- Job: a smooth entry for a robot's cables where they come in from the side and turn up into an aluminium guard tube.
- The tube is 35 mm outside and 32 mm inside. Taking its end as zero, a barb 0.3 mm high rises over the first 1.2 mm and drops off at 1.8 mm.
- A spinning pulley begins 6 mm up from the tube's end; keep at least 1.5 mm clear of it.
- The cables twist 240° each way and rub on the entry.
- It is fitted once, by hand press, and must stay on from 5 to 60 °C without glue.
- Quantity: 600 a year.

Cables rub here for the robot's whole life, so the material should be slippery and turn to a smooth face: acetal. It is harder than their jackets, so tool marks in the bell would wear them: the drawing must ask for Ra 0.8 or finer there. At 600 a year a small ring like this is turned from bar, with no mould to pay for.

A plain press fit would not last. Acetal grows about 87 millionths per kelvin more than aluminium, or 0.003 mm on 35 mm, so 33 K of warming uses up 0.1 mm of interference. Instead, a groove 2 mm long and 0.3 mm deep snaps over the tube's barb. Going on, the ring stretches by 0.3 / 17.5 = 1.7%.

The socket is 4 mm deep, which leaves 2 mm to the pulley. Below it the bore continues at the tube's 32 mm, so there is no step, then opens in a bell of 5 mm radius. That makes the ring 43 mm across and 9.5 mm high.

CAD program (build123d, mm):

```python
"""J1 sleeve mouth."""

from collections import namedtuple
from functools import cache
from build123d import *

LEAD = 0.5  # lead-in chamfer of bores and spigots
SOFT_PRESS = 0.1
J2_WAY, J3_WAY, LINER_WALL, LINER_LONG = 50, 40, 3, 23  # cable ways through the trunnions, and their liners


def outline(*points):
    """A polygon; a third number is that corner's radius."""
    with BuildSketch() as sketch:
        Polygon(*(p[:2] for p in points), align=None)
        for p in points:
            if len(p) > 2:
                fillet(sketch.vertices().sort_by_distance((*p[:2], 0))[0], p[2])
    return sketch.sketch


def turned(points, plane=Plane.XY, mode=Mode.ADD):
    """A half section (radius, height), revolved about the plane's normal."""
    with BuildPart() as round_part:
        revolve(Plane.XZ * outline(*points), Axis.Z)
    add(plane * round_part.part, mode=mode)


Sleeve = namedtuple("Sleeve", "outer bore flange circle thick flare")
SLEEVES = {"J1": Sleeve(35, 32, 70, 60, 3, 5), "J4": Sleeve(23, 21, 50, 42, 3, 3.5)}
MOUTH_SOCKET, CABLE_EDGE = 4, 2.5  # how far a mouth is pushed over its sleeve; the least radius of an edge that the harness meets
BARB_HIGH = 0.3
BARB_GROOVE = 2
Ring = namedtuple("Ring", "outside inside")


@cache
def bushes():
    """Acetal: a bell mouth over the free end of each sleeve, and a liner in each trunnion."""
    rings = {}
    for joint, sleeve in SLEEVES.items():
        r, socket, end = sleeve.bore / 2, sleeve.outer / 2, -sleeve.flare - 0.5
        groove = [(socket + BARB_HIGH, 0), (socket + BARB_HIGH, BARB_GROOVE), (socket, BARB_GROOVE)]
        rings[f"{joint} sleeve mouth"] = Ring([(r - end, end), (r - end, MOUTH_SOCKET)], [(r, end, sleeve.flare), (r, 0), *groove, (socket, MOUTH_SOCKET - LEAD), (socket + LEAD, MOUTH_SOCKET)])
    for joint, way in (("J2", J2_WAY), ("J3", J3_WAY)):
        r, outer = way / 2 - LINER_WALL, (way + SOFT_PRESS) / 2
        rings[f"{joint} liner"] = Ring([(outer - 0.3, -LINER_LONG), (outer, 1 - LINER_LONG), (outer, 0), (way / 2 + 3, 0), (way / 2 + 3, LINER_WALL)], [(r, -LINER_LONG, CABLE_EDGE), (r, LINER_WALL, 2 * CABLE_EDGE)])
    return rings


@cache
def make_bush(name):
    with BuildPart() as bush:
        turned(bushes()[name].outside + bushes()[name].inside[::-1])
    return bush.part


result = make_bush('J1 sleeve mouth')
```
